Design the hand lever of a strip cutter, 3,000 a year; with the blade down, measure from the pivot axis, x toward the hand, y up. It turns on a 6 mm pin between ears 8.05 mm apart that reach 9 mm either way, over a floor at y -13 on which it must stop solidly at 45°, with a wave washer (8.2 × 12.5 mm, 0.8 mm high when fitted) on one flank; the body below ends at x 157 and -21. In its middle plane it carries a razor blade 38 to 40 × 19.5 × 0.3 mm, centred at x 33.5 with the edge at y -13, spine 1 mm thick and 6 mm high, 3 mm notches at half height, held by an M2 screw at y -3.5 and a plate 3.85 mm thick, 40.6 × 12.7 mm outside, tapering 5° a side and relieved 1.2 mm deep inside over spine and notches; the hand presses 150 N at x 126, and strip can push back with 1,020 N at x 18.5.

The 150 N push and the blade's fine seat call for a stiff part that is partly machined. It is die-cast in A380, 8 mm wide and parted on its middle plane, then bore, blade seat and washer recess are milled in one set-up so the blade stands square to the pin. As cast, 8 mm across a parting line can come out 0.1 mm or more too wide, while the ears leave only 0.05 mm: such a lever won't go in. So the washer's flank is cast 0.3 mm proud from the heel to x 11, and milled in the same set-up to 7.98 to 8.00 mm over the other flank, which leaves 0.05 to 0.07 mm between the ears. Both flanks stay bare there, as paint would take up that play.

A milled ledge, 35 mm long, backs the spine and takes the cutting force. The blade lies on a land below the spine, and two 2.6 mm pegs catch its notches while the screw is out.

The grip is recessed 2.7 mm on both flanks, which leaves a 2.6 mm web inside a rim. At its root bending is about 150 × 59 / 135 = 66 MPa.

The washer recess is 12.7 mm wide and 0.75 deep. Between the ears the sole drops from 6.5 to 8.5 mm below the axis; without that the recess would break through the sole, as draft and the rounded edge take more than the 0.15 mm left at the middle plane. A flat cut under the heel meets the floor at 45°.

CAD program (CadQuery, mm):

```python
"""Lever."""

from math import cos, radians, sin, tan
import cadquery as cq

SKIRT_H = 25
FOOT_H = 3
DECK_Z = FOOT_H + SKIRT_H
DRAFT = 2.5
POCKET_DRAFT = 5
SMALL_R = 0.5
PIN_Z = 41
LEVER_BORE = 6.03
WASHER_FITTED = 0.8
SIDE_PLAY = 0.05
SPOT_D, SPOT_DEPTH = 12.7, WASHER_FITTED - SIDE_PLAY  # a recess in the far flank centres the washer
LEVER_W, LEVER_EDGE_R = 8, 1.2
HEEL_X, SOLE_Y, HEEL_R, NOSE_X, TIP_X, GRIP_Y = -13.5, -6.5, 1.5, 55.5, 151, 7.5
CHIN_Y, CHIN_X0, CHIN_X1 = -8.5, 6, 8.5  # between the ears the sole drops, to wall the washer's recess
LEVER_OUTLINE = [(HEEL_X, SOLE_Y, HEEL_R), (-CHIN_X1, SOLE_Y, 2), (-CHIN_X0, CHIN_Y, 3), (CHIN_X0, CHIN_Y, 3), (CHIN_X1, SOLE_Y, 2),
                 (NOSE_X, SOLE_Y, 1.5), (NOSE_X, 3.5, 3), (67, GRIP_Y, 32), (TIP_X, GRIP_Y, 6), (TIP_X, 17.5, 6), (141.5, 24, 22), (HEEL_X, 12.3, 18)]
RECESS_X, RECESS_RIM, RECESS_DEPTH, RECESS_DRAFT, RECESS_CORNER_R, RECESS_R, RECESS_LIP_R = 58, 2.3, 2.7, 8, 1.5, 0.8, 0.8
OPENING = 45  # a flat under the heel then lies on the deck; with the base held down it bears 50 N at the grip
BLADE_H = 19.5
BLADE_T = 0.3
BLADE_X = 33.5
BLADE_HOLE_Z = 9.5
EDGE_Y = DECK_Z - PIN_Z
LEDGE_Y, SCREW_Y = EDGE_Y + BLADE_H, EDGE_Y + BLADE_HOLE_Z
SEAT_Z = -BLADE_T / 2
SEAT_L = 40.4
SEAT_R = 0.7
LAND_L = 31
LAND_H = 6
LEDGE_L = 35
SPINE_RELIEF = 0.7
PEG_X = 17.2
PEG_W = 2.6
PEG_H = 2
LAND_STOCK, LEDGE_STOCK, LEDGE_DEPTH = 0.3, 0.6, 0.5  # land and ledge are cast proud and milled with the bore
HUB_X, HUB_STOCK = 11, 0.3  # so is the washer's flank, from the heel to past the ears: 7.98 to 8.00 over the other flank
SCREW_D = 2


def outline(corners, z=0):
    """A closed wire at height z from (u, v, corner radius)."""
    points = [cq.Vector(u, v, 0) for u, v, _ in corners]
    arcs = []
    for i, (_, _, r) in enumerate(corners):
        p = points[i]
        back = (points[i - 1] - p).normalized()
        ahead = (points[(i + 1) % len(points)] - p).normalized()
        half = back.getAngle(ahead) / 2
        middle = p + (back + ahead).normalized() * (r / sin(half) - r)
        arcs.append((p + back * (r / tan(half)), middle, p + ahead * (r / tan(half))))
    wire = cq.Workplane("XY", origin=(0, 0, z)).moveTo(arcs[-1][2].x, arcs[-1][2].y)
    for start, middle, end in arcs:
        wire = wire.lineTo(start.x, start.y).threePointArc((middle.x, middle.y), (end.x, end.y))
    return wire.close()


def parted_body(corners, width, edge_r):
    """A casting parted on z = 0, with draft and rounded edges toward both flanks."""
    return (
        outline(corners)
        .extrude(width / 2, taper=DRAFT)
        .faces(">Z").edges().fillet(edge_r)
        .mirror("XY", union=True)
    )


def lever_blank():
    """The lever's outer shape, with the grip recessed on both flanks and the stop's flat under the heel."""
    # the grip's part of the outline, closed off a rim's width before the recess
    x = RECESS_X - RECESS_RIM
    low_y = 3.5 + (x - NOSE_X) * (GRIP_Y - 3.5) / (67 - NOSE_X)
    high_y = 12.3 + (x - HEEL_X) * (24 - 12.3) / (141.5 - HEEL_X)
    r = RECESS_CORNER_R + RECESS_RIM
    recess = (
        outline([(x, low_y, r)] + LEVER_OUTLINE[7:11] + [(x, high_y, r)], -LEVER_W / 2)
        .offset2D(-RECESS_RIM)
        .extrude(RECESS_DEPTH, taper=RECESS_DRAFT)
        .faces(">Z").edges().fillet(RECESS_R)
    )
    lever = parted_body(LEVER_OUTLINE, LEVER_W, LEVER_EDGE_R).cut(recess).cut(recess.mirror("XY"))
    flanks = lever.faces("<Z or >Z").vals()
    lips = [edge for flank in flanks for wire in flank.innerWires() for edge in wire.Edges()]
    lever = lever.newObject(lips).fillet(RECESS_LIP_R)

    up = cq.Vector(sin(radians(OPENING)), cos(radians(OPENING)), 0)
    below_deck = (
        cq.Workplane(cq.Plane(origin=up * (DECK_Z - PIN_Z), xDir=(0, 0, 1), normal=up))
        .rect(4 * LEVER_W, 4 * LEVER_W)
        .extrude(-LEVER_W)
    )
    return lever.cut(below_deck)


def blade_pocket():
    """Room for blade and clamp, open to the sole."""
    floor = cq.Sketch().rect(SEAT_L, BLADE_H).vertices().fillet(SEAT_R)
    return (
        cq.Workplane("XY", origin=(BLADE_X, LEDGE_Y + LEDGE_DEPTH - BLADE_H / 2, SEAT_Z - SPINE_RELIEF))
        .placeSketch(floor)
        .extrude(LEVER_W, taper=-POCKET_DRAFT)
        .faces("<Z").edges().fillet(SMALL_R)
    )


def hub_block():
    """The room over the washer's flank that is milled clear, from the heel to past the ears."""
    return (
        cq.Workplane("XY", origin=((HEEL_X + HUB_X) / 2, 0, LEVER_W / 2))
        .rect(HUB_X - HEEL_X, 4 * LEVER_W)
        .extrude(LEVER_W)
    )


def lever_casting():
    """The lever as cast: the blade's land, the ledge that backs its spine and the pegs for its notches stand in the pocket."""
    # the hub's stock stands on the flat of the flank, inside the rounded edge
    hub = (
        outline(LEVER_OUTLINE, LEVER_W / 2)
        .offset2D(-LEVER_EDGE_R - LEVER_W / 2 * tan(radians(DRAFT)))
        .extrude(HUB_STOCK)
        .intersect(hub_block())
    )
    floor = cq.Workplane("XY", origin=(BLADE_X, 0, SEAT_Z - SPINE_RELIEF))
    land = floor.center(0, SOLE_Y).rect(LAND_L, 2 * LAND_H).extrude(SPINE_RELIEF + LAND_STOCK)
    ledge = (
        cq.Workplane("XY", origin=(BLADE_X, LEDGE_Y - LEDGE_STOCK + LAND_H / 2, SEAT_Z - SPINE_RELIEF))
        .rect(LEDGE_L, LAND_H)
        .extrude(LEVER_W, taper=POCKET_DRAFT)
    )
    pegs = (
        cq.Workplane("XY", origin=(BLADE_X, SCREW_Y, SEAT_Z - SPINE_RELIEF))
        .pushPoints([(-PEG_X - PEG_W, 0), (PEG_X + PEG_W, 0)])
        .slot2D(2 * PEG_W, PEG_W)
        .extrude(PEG_H, taper=POCKET_DRAFT)
    )
    return lever_blank().union(hub).cut(blade_pocket().cut(land).cut(ledge).cut(pegs))


lever = lever_casting().cut(hub_block())
for depth, length, width in ((0, LAND_L, BLADE_H), (LEDGE_DEPTH, LEDGE_L, 2 * LEDGE_STOCK)):
    lever = lever.cut(
        cq.Workplane("XY", origin=(BLADE_X, LEDGE_Y - width / 2, SEAT_Z - depth))
        .rect(length + 1, width)
        .extrude(LEVER_W)
    )
lever = (
    lever.copyWorkplane(cq.Workplane("XY", origin=(0, 0, LEVER_W / 2)))
    .pushPoints([(0, 0)])
    .cboreHole(LEVER_BORE, SPOT_D, SPOT_DEPTH)
    .pushPoints([(BLADE_X, SCREW_Y)])
    .hole(SCREW_D)
)

result = lever
```
